The boom of a camera crane tilts on two short axles, one on each side. Please design the axle; both sides use the same one, so we need 60 a year.

It sits in an aluminium plate 10 mm thick that is screwed flat to the boom. Measured outward from the boom's face, the plate has a recess 41 mm across from 0 to 3 mm, then a 30 mm bore. A 6205 bearing (25 × 52 × 15 mm) in the fork starts at 15 mm and ends at 30 mm. A cap outside clamps its inner ring by a central M8 thread in the axle, so the axle must not reach the cap.

The boom turns ±45° by hand. When it lands on its end stop, each axle carries about 4 kN at the bearing's middle.

Once the bearing's ring sits against the axle's shoulder, the cap's screw only squeezes the ring between cap and shoulder. Until then it pulls the axle outward. In use the fork does the same, through bearing and cap, whenever the boom is pushed away from that side. A 40 mm flange in the plate's recess takes that pull. It starts 0.2 mm below the plate's face and can't hold the plate off the boom.

The body is 30.04 mm across, a press fit in the bore, and runs on to 15 mm as the bearing's shoulder. The journal is 25 mm and stops at 29.5 mm. That is 0.5 mm short of the ring's face, so the cap clamps the ring and not the axle.

Stress is low: 4 kN at 7.5 mm from the shoulder gives 30 N m, or 20 MPa in the 25 mm journal with its M8 hole. The bearing's bore sets the size, not strength. C45 steel suits the press fit and the thread, which is 16 mm deep. All of it is turned.

The model, in OpenSCAD:

```openscad
// Tilt axle.

$fn = 96;

PITCH = 1.25;                // M8
BEARING = [25, 52, 15];      // 6205: bore, outside diameter, width
PRESS = 0.04;
FORK_Y = 112;
PIVOT_SEAT = 30;
HALF_W = 100;
CHAMFER = 0.5;
eps = 0.01;

shoulder = FORK_Y + 3 - HALF_W;
seat = (PIVOT_SEAT + PRESS) / 2;
end = shoulder + BEARING[2] - 0.5;
journal = BEARING[0] / 2;

// A hole down from the origin.
module drilled(d, depth) {
    translate([0, 0, -depth])
        cylinder(d = d, h = depth + eps);
}

// A blind thread, with its core hole three pitches deeper.
module tapped(m, pitch, depth) {
    drilled(m, depth);
    drilled(round((m - pitch + 0.01) * 10) / 10, depth + 3 * pitch);
}

difference() {
    rotate_extrude()
        polygon([
            [0, 0.2],
            [20 - CHAMFER, 0.2],
            [20, 0.2 + CHAMFER],
            [20, 3],
            [seat, 3],
            [seat, shoulder - CHAMFER],
            [seat - CHAMFER, shoulder],
            [journal, shoulder],
            [journal, end - CHAMFER],
            [journal - CHAMFER, end],
            [0, end]
        ]);
    translate([0, 0, end])
        tapped(8, PITCH, 16);
}
```
